This part carries everything inside a small steering servo. Datum: case middle, base at z = 0, millimetres.

- Lid joins at z 18.9, bottom cover at 6.3; both have 1.05 walls. Bay: 28.1 × 13.2.
- Motor, x 6.21: Ø12 can with two flats 10 apart, facing ±y, front at z 17.4, boss Ø4 × 0.6; its Ø2.4 pinion ends at 19.45.
- Potentiometer, x −7: 9 square with corners of 3 radius, 4.5 high, top at 13.4, bush Ø3.2 × 1.9, shaft Ø1.5, notch 0.9 deep and 1.1 wide facing the motor.
- Output stem Ø3.1, x −7, ends at 16.4. Its 1.1 thick fin points to −x, reaches 4.4 and starts at 18.6; stop it at ±55°.
- Pins: Ø1.5 at x 0.14 from z 17.4; Ø1.0 at x 6.595 from z 20. The lid holds their upper ends, from z 27.3 and 24.6.
- Wheels: Ø10.56 on the first pin, z 18.55–19.45, its Ø3.3 recess floor at 19.15; second wheel's underside at 21.
- Screws Ø1.4 at (±12.2, ±4.75).
- Five 0.8 cores leave side by side at −x, z 7.4; a tongue on the cover, up to z 7.08, closes their notch from below.

The larger pin carries 56 N at stall, rarely 120 N; the stop takes 0.2 N m. 100,000 a year.

Motor and potentiometer must enter from below and gears from above, so the part is a shell with a 1.0 mm deck across it. I mould it in ABS, parted at the upper seam, with every pocket open up or down.

The second pin stands right over the motor's pinion. A bridge carries it, with its underside at 19.6 mm, 0.15 mm above the pinion. The bridge is cut back 0.1 mm clear of the first wheel, so that wheel drops in from above.

A boss round the larger pin rises into the wheel's recess and lengthens the press seat to 1.7 mm. The stem runs in a 3.14 mm bore; a ledge under it takes thrust, and the potentiometer's bush centres below.

Ribs grip motor and potentiometer by 0.04 mm a side while glue sets. Lips 1.8 mm high locate the lid. Two blocks meet the fin over about 2.2 × 1.8 mm: 0.2 N m at 3.3 mm is 60 N, or 15 MPa.

The model, in CadQuery:

```python
"""Middle case."""

import math
import cadquery as cq

CASE_L = 27.9
CASE_W = 13.0
CORNER_R = 0.9
LOWER_SEAM, UPPER_SEAM, SEAM_BREAK = 6.3, 18.9, 0.08
WALL, DRAFT, FIT, INSIDE_R, RUN_IN = 1.05, 0.5, 0.05, 0.3, 0.2  # RUN_IN: how far a rib or post runs into its wall
EDGE_R = 0.2
SCREW_X = 12.2
SCREW_Y = 4.75
SCREW_CLEAR = 1.5
POST_D = 3.5
DECK_UNDER, DECK_TOP, THRUST_H, END_PLAY = 17.4, 18.4, 0.1, 0.1
LIP_T = 1.05
LIP_H = 1.8
LIP_IN = 5.2
LIP_OUT = 10.2
END_LIP_W = 5.4
LEAD_IN, FINE_LEAD_IN = 0.3, 0.15  # the fine one where the wall has no room for more
BRIDGE_UNDER, BRIDGE_TOP, BRIDGE_D, BRIDGE_NOSE_D, BRIDGE_CLEAR = 19.6, 20.95, 6.0, 2.4, 0.1
RIB_T = 1.05
RIB_END = 9.5
MOTOR_RIB_PITCH = 4.4
POT_RIB_PITCH = 2.6
RIB_CRUSH = 0.04
MOTOR_PRESS = 0.02
POT_TOP = 13.4
POT_BOSS_D = 5.3
LEDGE_T = 0.9
LEDGE_HOLE = 2.0
EXIT_Z, WIRE_D = 7.4, 0.8
EXIT_W, EXIT_H = 5 * WIRE_D + 4 * FIT, 0.8 * WIRE_D  # the slot that the cover's tongue leaves of the notch squeezes the ribbon by a fifth


class Gear:
    def __init__(self, teeth, shift, addendum, thinning):  # all but the teeth in modules
        self.teeth, self.shift, self.addendum, self.thinning = teeth, shift, addendum, thinning


class Stage:
    def __init__(self, module, pressure_angle, pinion, wheel):
        self.module, self.pressure_angle, self.pinion, self.wheel = module, pressure_angle, pinion, wheel


STAGES = [
    Stage(0.2, 20, Gear(9, 0.6, 0.95, -0.1), Gear(51, -0.35, 1.25, 0.2)),
    Stage(0.3, 25, Gear(9, 0.5, 1.05, -0.3), Gear(34, -0.55, 1.0, 0.35)),
    Stage(0.3, 25, Gear(9, 0.35, 1.0, -0.1), Gear(34, -0.4, 1.05, 0.15)),
    Stage(0.4, 25, Gear(10, 0.45, 0.85, 0.1), Gear(25, -0.15, 1.2, -0.1)),
]
CENTRE_PLAY = 0.02
CENTRES = [s.module * ((s.pinion.teeth + s.wheel.teeth) / 2 + s.pinion.shift + s.wheel.shift) + CENTRE_PLAY for s in STAGES]
OUTPUT_X = -7.0
MIDDLE_X = OUTPUT_X + CENTRES[3]
MOTOR_X, SECOND_X = MIDDLE_X + CENTRES[0], MIDDLE_X + CENTRES[1]
FIRST_Z = 18.55
FIRST_RECESS = 0.6
MIDDLE_PIN_D = 1.5
MIDDLE_PIN_Z = DECK_UNDER
SECOND_PIN_D = 1.0
SECOND_PIN_Z = 20.0
PIN_PRESS = 0.015
SOCKET_WALL = 0.7
JOURNAL_PLAY = 0.04
STEM_Z = 16.4
STEM_D = 3.1
FIN_T = 1.1
STOP_ANGLE = 55
STOP_IN = 2.2
STOP_OUT = 4.8
STOP_T = 2.2
MOTOR_D = 12.0
MOTOR_AF = 10.0
MOTOR_BOSS_D = 4.0
POT_W = 9.0
POT_H = 4.5
POT_BUSH_D = 3.2
POT_NOTCH = 0.9
POT_UNDER = POT_TOP - POT_H
SCREW_SPOTS = [(sx * SCREW_X, sy * SCREW_Y) for sx in (-1, 1) for sy in (-1, 1)]


def up_from(z, x=0):
    return cq.Workplane("XY", origin=(x, 0, z))


def down_from(z, x=0):
    return cq.Workplane(cq.Plane((x, 0, z), (1, 0, 0), (0, 0, -1)))


def lean(height):
    """How far a drafted wall moves over this height."""
    return height * math.tan(math.radians(DRAFT))


def cone(x, y, z, bottom_r, top_r, height):
    """An upright cone that stands on the given point."""
    return cq.Solid.makeCone(bottom_r, top_r, height, cq.Vector(x, y, z))


def case_outline(inset=0.0):
    return (
        cq.Sketch()
        .rect(CASE_L - 2 * inset, CASE_W - 2 * inset)
        .vertices()
        .fillet(max(CORNER_R - inset, INSIDE_R))
    )


def corner_posts(d):
    """The four screw posts, each run out into its two walls."""
    return (
        cq.Sketch()
        .rarray(2 * SCREW_X + d, 2 * SCREW_Y + d, 2, 2)
        .rect(2 * d, 2 * d)
        .reset()
        .vertices()
        .fillet(d / 2)
    )


def motor_room(inset):
    """Drafted inside of the case with a rounded floor, between posts that cradle the motor's can."""
    depth = DECK_UNDER - LOWER_SEAM
    posts = (
        down_from(DECK_UNDER + RUN_IN)
        .placeSketch(corner_posts(POST_D + 2 * lean(depth + RUN_IN)))
        .extrude(depth + 2 * RUN_IN, taper=DRAFT)
    )
    room = (
        up_from(LOWER_SEAM)
        .rect(CASE_L - 2 * inset, CASE_W - 2 * inset)
        .extrude(depth, taper=DRAFT)
        .cut(posts)
        .faces(">Z")
        .edges()
        .fillet(INSIDE_R)
    )
    # The can's hollow, only as wide as it takes to reach the posts
    can_r = MOTOR_D / 2 + FIT
    can = (
        cq.Workplane(obj=cone(MOTOR_X, 0, LOWER_SEAM, can_r + lean(depth), can_r, depth))
        .faces(">Z")
        .edges()
        .fillet(INSIDE_R)
        .intersect(up_from(LOWER_SEAM, MOTOR_X).rect(2 * MOTOR_D, 2 * SCREW_Y).extrude(MOTOR_D, both=True))
    )
    return room.union(can)


def tip_radius(stage, gear):
    return stage.module * (gear.teeth / 2 + gear.shift + gear.addendum)


height = UPPER_SEAM - LOWER_SEAM
inner_x, inner_y = CASE_L / 2 - WALL, CASE_W / 2 - WALL
case = (
    down_from(UPPER_SEAM)
    .placeSketch(case_outline())
    .extrude(height, taper=DRAFT)
    .faces("|Z")
    .edges()
    .chamfer(SEAM_BREAK)
)

# Room for motor and potentiometer
case = case.cut(motor_room(WALL + lean(height)))

# Cross wall, crush ribs for motor and potentiometer, and the key for the potentiometer's notch
wall_reach, rib_t, motor_flat = inner_y + RUN_IN, RIB_T + 2 * lean(DECK_UNDER - RIB_END), MOTOR_AF / 2 - RIB_CRUSH
cross_wall, key_x = MOTOR_X - MOTOR_D / 2 - FIT, OUTPUT_X + POT_W / 2 - POT_NOTCH + FIT
key_y = RIB_T / 2 + lean(DECK_UNDER - POT_UNDER)
rib_h = DECK_UNDER - RIB_END
wall_and_key = (
    down_from(DECK_UNDER)
    .polyline(
        [
            (cross_wall, -wall_reach),
            (cross_wall, wall_reach),
            (cross_wall - rib_t, wall_reach),
            (cross_wall - rib_t, key_y),
            (key_x, key_y),
            (key_x, -key_y),
            (cross_wall - rib_t, -key_y),
            (cross_wall - rib_t, -wall_reach),
        ]
    )
    .close()
    .extrude(rib_h, taper=DRAFT)
)
motor_ribs = (
    down_from(DECK_UNDER, MOTOR_X)
    .rarray(MOTOR_RIB_PITCH, wall_reach + motor_flat, 2, 2)
    .rect(rib_t, wall_reach - motor_flat)
    .extrude(rib_h, taper=DRAFT)
)
pot_ribs = (
    down_from(DECK_UNDER, OUTPUT_X)
    .rarray(POT_RIB_PITCH, 2 * (inner_y - RUN_IN), 2, 2)
    .circle(inner_y - RUN_IN - POT_W / 2 + RIB_CRUSH + lean(DECK_UNDER - POT_TOP))
    .extrude(rib_h, taper=DRAFT)
)
case = case.union(wall_and_key).union(motor_ribs).union(pot_ribs)

# Sunken gear deck, with lips that locate the lid and two blocks that stop the output
sink = UPPER_SEAM - DECK_TOP
case = case.cut(
    up_from(DECK_TOP)
    .placeSketch(case_outline(WALL))
    .extrude(sink)
    .cut(up_from(DECK_TOP).placeSketch(corner_posts(POST_D)).extrude(sink))
)
lips = (
    up_from(DECK_TOP)
    .rarray(LIP_IN + LIP_OUT, 2 * inner_y - LIP_T, 2, 2)
    .rect(LIP_OUT - LIP_IN, LIP_T)
    .pushPoints([(-(inner_x - LIP_T / 2), 0), (inner_x - LIP_T / 2, 0)])
    .rect(LIP_T, END_LIP_W)
    .extrude(sink + LIP_H)
    .faces(">Z")
    .edges()
    .chamfer(LEAD_IN)
)
stop_h = UPPER_SEAM + LIP_H - LEAD_IN - DECK_TOP
stops = (
    up_from(DECK_TOP, OUTPUT_X)
    .transformed(rotate=(0, 0, 180 - STOP_ANGLE))
    .moveTo((STOP_IN + STOP_OUT) / 2, -(FIN_T + STOP_T) / 2)
    .rect(STOP_OUT - STOP_IN, STOP_T)
    .extrude(stop_h)
    .mirror("XZ", union=True)
    .intersect(up_from(DECK_TOP).placeSketch(case_outline(WALL + LIP_T / 2)).extrude(stop_h))
)
case = case.union(lips).union(stops)

# Bridge that carries the second pin over the motor pinion; the first wheel drops in past it
bridge = (
    up_from(DECK_TOP, MOTOR_X)
    .circle(BRIDGE_D / 2)
    .extrude(BRIDGE_TOP - THRUST_H - DECK_TOP)
    .union(up_from(BRIDGE_TOP - THRUST_H, SECOND_X).circle(BRIDGE_NOSE_D / 2).extrude(THRUST_H))
    .cut(
        up_from(DECK_TOP, MIDDLE_X)
        .circle(tip_radius(STAGES[0], STAGES[0].wheel) + BRIDGE_CLEAR)
        .extrude(BRIDGE_TOP - DECK_TOP)
    )
)
case = (
    case.union(bridge)
    .cut(up_from(DECK_UNDER, MOTOR_X).circle((MOTOR_BOSS_D - MOTOR_PRESS) / 2).extrude(BRIDGE_UNDER - DECK_UNDER))
    .cut(cone(MOTOR_X, 0, DECK_UNDER, MOTOR_BOSS_D / 2 + FINE_LEAD_IN, MOTOR_BOSS_D / 2 - FIT, FINE_LEAD_IN + FIT))
)

# Seats of the two gear pins
first_seat = FIRST_Z + FIRST_RECESS - END_PLAY / 2
case = case.union(up_from(DECK_TOP, MIDDLE_X).circle(MIDDLE_PIN_D / 2 + SOCKET_WALL).extrude(first_seat - DECK_TOP))
for x, pin_d, floor, mouth in ((MIDDLE_X, MIDDLE_PIN_D, MIDDLE_PIN_Z, first_seat), (SECOND_X, SECOND_PIN_D, SECOND_PIN_Z, BRIDGE_TOP)):
    pin_r = (pin_d - PIN_PRESS) / 2
    case = case.cut(up_from(floor, x).circle(pin_r).extrude(mouth - floor))
    case = case.cut(cone(x, 0, mouth - FINE_LEAD_IN, pin_r, pin_d / 2 + FINE_LEAD_IN, FINE_LEAD_IN))

# Bearing of the output's stem; a ledge takes its thrust, and the potentiometer's bush is centred under it
ledge, bearing_r, seat_r = STEM_Z - END_PLAY / 2, (STEM_D + JOURNAL_PLAY) / 2, (POT_BUSH_D + JOURNAL_PLAY) / 2
case = (
    case.union(down_from(DECK_UNDER, OUTPUT_X).circle(POT_BOSS_D / 2).extrude(DECK_UNDER - POT_TOP, taper=DRAFT))
    .cut(up_from(ledge, OUTPUT_X).circle(bearing_r).extrude(DECK_TOP - ledge))
    .cut(cone(OUTPUT_X, 0, DECK_TOP - LEAD_IN, bearing_r, bearing_r + LEAD_IN, LEAD_IN))
    .cut(up_from(POT_TOP, OUTPUT_X).circle(LEDGE_HOLE / 2).extrude(ledge - POT_TOP))
    .cut(up_from(POT_TOP, OUTPUT_X).circle(seat_r).extrude(ledge - LEDGE_T - POT_TOP))
    .cut(cone(OUTPUT_X, 0, POT_TOP, seat_r + LEAD_IN, seat_r, LEAD_IN))
)

# Screw passages and the ribbon's notch
screw_r = SCREW_CLEAR / 2
for x, y in SCREW_SPOTS:
    case = case.cut(cone(x, y, LOWER_SEAM + height / 2, screw_r, screw_r + lean(height / 2), height / 2))
    case = case.cut(cone(x, y, LOWER_SEAM, screw_r + lean(height / 2), screw_r, height / 2))
case = case.cut(up_from(LOWER_SEAM, -CASE_L / 2).rect(4 * WALL, EXIT_W).extrude(EXIT_Z + EXIT_H / 2 - LOWER_SEAM))
case = case.edges("|Y").filter(lambda e: EXIT_Z < e.Center().z < EXIT_Z + EXIT_H).fillet(EDGE_R)

result = case
```
